A trailer's support wheel needs a tyre that can't go flat. Datum: the wheel's axis and its middle plane.

Two steel rim halves clamp the tyre from both sides. Seen from inside, each half curves out of the middle plane with a 14 mm radius, beginning 60 mm from the axis. It then rises as a cone, aimed from 70 mm radius at the middle plane to 77 mm radius at 20.5 mm from it, and bends with a 4 mm radius into a flat flange out to 83.5 mm radius. Each half has six hollow ribs, about 12 mm deep from the middle plane, that run out into this cone. The sheet is 2.4 mm thick.

The fork's sides are 57 mm apart and its crown is 107 mm from the axis; mud and small stones must pass.

The tyre carries 3.9 kN, standing for months or rolling at walking pace on paving and gravel, in sun and frost. 20,000 a year.

The tyre is solid natural rubber, 200 mm across and 47 mm wide. That leaves 5 mm to each fork side and 7 mm to the crown. Plain natural rubber cracks in sun and ozone, so I specify a mix with carbon black against the sun, and the antiozonant 6PPD and a wax against ozone. The wax forms a film that guards the tyre while it stands; 6PPD still protects it where rolling breaks the film. The tyre is therefore black, and 6PPD can leave a brown stain on pale paving.

Its foot follows the rim's inside, so the load spreads over the seat, except where each half's six hollow ribs open into it. I make the foot 0.8 mm fuller on each side than the space between the halves; closing the rim squeezes it tight, and the flanges hold it sideways. The bore stops at 134 mm. There the foot is still between 5 and 6 mm wide, and it doesn't run out into a feather edge that would tear in the mould.

Outside the flanges the tyre widens to its full 47 mm, just past the rim's edges, with about 15 mm of rubber between flange and tread. The tread has a 1 mm crown, rounded edges and five grooves, 2.5 mm wide and deep.

It is compression moulded between two side plates, with two slides for the tread. Grooves this shallow strip easily.

The model, in OpenSCAD:

```openscad
// Tyre, of natural rubber with carbon black, 6PPD and wax.

$fn = 96;

TYRE_D = 200;
TYRE_W = 47;
TYRE_EDGE = 3;
TYRE_CROWN = 1;
TYRE_BORE = 134;
TYRE_SQUEEZE = 0.8;  // the tyre's foot fills the rim, whose halves press so far into it
GROOVES = 5;
GROOVE_PITCH = 7;
GROOVE_W = 2.5;
GROOVE_DEPTH = 2.5;
RIM_D = 167;
RIM_DEPTH = 20.5;
RIM_RINGS = [20, 36, 70, 77];  // radii: top and foot of the hub cone, foot and top of the wall
RIM_BENDS = [4, 8, 14, 4];  // bend radii at these rings, on the back of the sheet

r = TYRE_D / 2;
half = TYRE_W / 2;

// the space that a rim half takes from the tyre, its wall moved squarely by the squeeze
wall_angle = atan2(RIM_DEPTH, RIM_RINGS[3] - RIM_RINGS[2]);
shift = TYRE_SQUEEZE * tan(wall_angle / 2);
foot = [RIM_RINGS[2] - shift, TYRE_SQUEEZE];
top = [RIM_RINGS[3] - shift, RIM_DEPTH + TYRE_SQUEEZE];
rim_edge = (RIM_D + 1) / 2;
foot_bend = RIM_BENDS[2] - TYRE_SQUEEZE;
top_bend = RIM_BENDS[3] + TYRE_SQUEEZE;

crown_r = (half * half + TYRE_CROWN * TYRE_CROWN) / (2 * TYRE_CROWN);
crown_angle = asin(half / crown_r);

function arc(centre, radius, from, to, steps) = [
    for (i = [0 : steps])
        let (a = from + (to - from) * i / steps)
            centre + radius * [cos(a), sin(a)]
];

module seat_section() {
    foot_centre = foot + [-foot_bend * tan(wall_angle / 2), foot_bend];
    top_centre = top + [top_bend * tan(wall_angle / 2), -top_bend];
    polygon(concat(
        [[RIM_RINGS[1], foot[1]]],
        arc(foot_centre, foot_bend, -90, wall_angle - 90, 24),
        arc(top_centre, top_bend, wall_angle + 90, 90, 24),
        [
            [rim_edge, top[1]],
            [rim_edge, TYRE_W],
            [RIM_RINGS[1], TYRE_W]
        ]
    ));
}

module groove() {
    hull()
        for (x = [-1, 1])
            translate([x * (GROOVE_DEPTH - GROOVE_W / 2), 0])
                circle(d = GROOVE_W, $fn = 32);
}

module section() {
    difference() {
        offset(r = TYRE_EDGE)
            offset(delta = -TYRE_EDGE)
                polygon(concat(
                    arc([r - crown_r, 0], crown_r, -crown_angle, crown_angle, 32),
                    [[TYRE_BORE / 2, half], [TYRE_BORE / 2, -half]]
                ));
        for (i = [0 : GROOVES - 1])
            translate([r, (i - (GROOVES - 1) / 2) * GROOVE_PITCH])
                groove();
    }
}

module tyre() {
    rotate_extrude($fn = 360)
        difference() {
            section();
            seat_section();
            mirror([0, 1]) seat_section();
        }
}

tyre();
```
